- Half of a fixed vane row between two spinning blade rows of a turbomolecular pump. Two halves make a row; 9,000 halves a year.
- Datum: the row's rear face, away from the inlet.
- The next blade row starts 1 mm behind it; the last one ends 3.5 mm in front. Blades are 69 mm across, at 18 to 20°, and turn at 72,000 rpm, clockwise seen from the inlet, with their leading edges toward it. The hub between them is 44 mm.
- The half must enter sideways, as the rotor is already in place.
- Its rim drops into a ring's recess, 76 mm across and 1 mm deep. Rings of 70 mm bore pinch the rim with 19 kN; the rear ring's bore has a 0.8 mm chamfer.
- Gas creeping behind the rings must get back into the flow.
- High vacuum, bare metal.

At 9,000 a year, sheet pays for a press tool: 0.5 mm 5052, which bends without cracking at a 0.5 mm radius.

Sixteen vanes are lanced and bent up 20° toward the inlet, leaning against the blades. Lancing removes no strip between vanes, so gas finds only the slits that the bending itself opens, 0.14 to 0.25 mm wide seen along the axis. Each vane hangs on a 1 mm spoke. The half is 2.35 mm high over its vanes, so it slides into the 4.5 mm space and, once seated, clears the blades in front by 1.15 mm. On its way in it must pass over the recess's 1 mm wall, which leaves only 0.15 mm to those blades. Each degree of overbend takes 0.09 mm of that, so no vane may be bent past 21°.

The inner rim is 2 mm wide and stays 0.8 mm off the hub. The outside is 75.7 mm, and 0.2 mm stays open between two halves. Three notches, 4 mm wide, cut the outer rim and open under the ring's chamfer to return the creeping gas. Around the full row, 403 mm² of rim carries the 19 kN at 47 MPa.

CAD program (CadQuery, mm):

```python
"""Flat stator half."""

from math import cos, radians, tan
import cadquery as cq

DISC_D, DISC_T, DISC_SPLIT, DISC_RIM, HUB_GAP = 75.7, 0.5, 0.1, 2, 0.8
VANES, VANE_PITCH, VANE_END = 16, 11, 34
SPOKE, LANCE, BEND_R, BEND_K = 1, 0.03, 0.5, 0.38  # the vanes are lanced, so that no strip is lost between them
NOTCHES = 3
NOTCH_W = 4
NOTCH_R = 35.5
VANE_START = (180 - VANES * VANE_PITCH) / 2
FLAT = {"hub": 44, "angle": 20, "pitch": 7}


def vane_window(stage):
    """Where a vane's window begins and ends along its spoke."""
    return stage["hub"] / 2 + HUB_GAP + DISC_RIM, VANE_END


def vane_reach(x, short=0):
    """Distance from a spoke's middle to the next spoke's edge, or to a line so far short of it."""
    return x * tan(radians(VANE_PITCH)) - (SPOKE / 2 + short) / cos(radians(VANE_PITCH))


def bend_allowance(stage):
    return radians(stage["angle"]) * (BEND_R + BEND_K * DISC_T)


def make_vane(stage):
    """One stator vane, bent up from the edge of a spoke along +x."""
    inner, outer = vane_window(stage)
    inner, outer = inner + LANCE, outer - LANCE
    bend_z = DISC_T + BEND_R
    root = (
        cq.Workplane("XZ", origin=(0, SPOKE / 2, 0))
        .moveTo(inner, 0)
        .rect(outer - inner, DISC_T, centered=False)
        .revolve(stage["angle"], (0, bend_z), (1, bend_z))
    )
    leaf = (
        cq.Workplane("XY")
        .polyline(
            [(inner, SPOKE / 2), (outer, SPOKE / 2)]
            + [(x, vane_reach(x, LANCE) - bend_allowance(stage)) for x in (outer, inner)]
        )
        .close()
        .extrude(DISC_T)
        .rotate((0, SPOKE / 2, bend_z), (1, SPOKE / 2, bend_z), stage["angle"])
    )
    return root.union(leaf)


stage = FLAT

# The vanes are bent up from narrow spokes instead of twisted on webs
inner, outer = vane_window(stage)
vane = make_vane(stage)
window = (
    cq.Workplane("XY")
    .polyline([(inner, SPOKE / 2), (outer, SPOKE / 2), (outer, vane_reach(outer)), (inner, vane_reach(inner))])
    .close()
    .extrude(DISC_T)
)
notch = (
    cq.Workplane("XY")
    .box(NOTCH_W, NOTCH_W, DISC_T, centered=(True, True, False))
    .edges("|Z")
    .fillet(DISC_T)
)

spokes = cq.Workplane("XY").polarArray(0, VANE_START, VANE_PITCH, VANES, fill=False)
notches = cq.Workplane("XY").polarArray(NOTCH_R + NOTCH_W / 2, 90 / NOTCHES, 180 / NOTCHES, NOTCHES, fill=False)

half = (
    cq.Workplane("XY")
    .circle(DISC_D / 2)
    .circle(inner - DISC_RIM)
    .extrude(DISC_T)
    .intersect(
        cq.Workplane("XY", origin=(0, DISC_SPLIT, 0)).box(2 * DISC_D, DISC_D, DISC_T, centered=(True, False, False))
    )
    .cut(spokes.eachpoint(lambda loc: window.val().moved(loc), True))
    .cut(notches.eachpoint(lambda loc: notch.val().moved(loc), True))
    .union(spokes.eachpoint(lambda loc: vane.val().moved(loc), True))
)

result = half
```
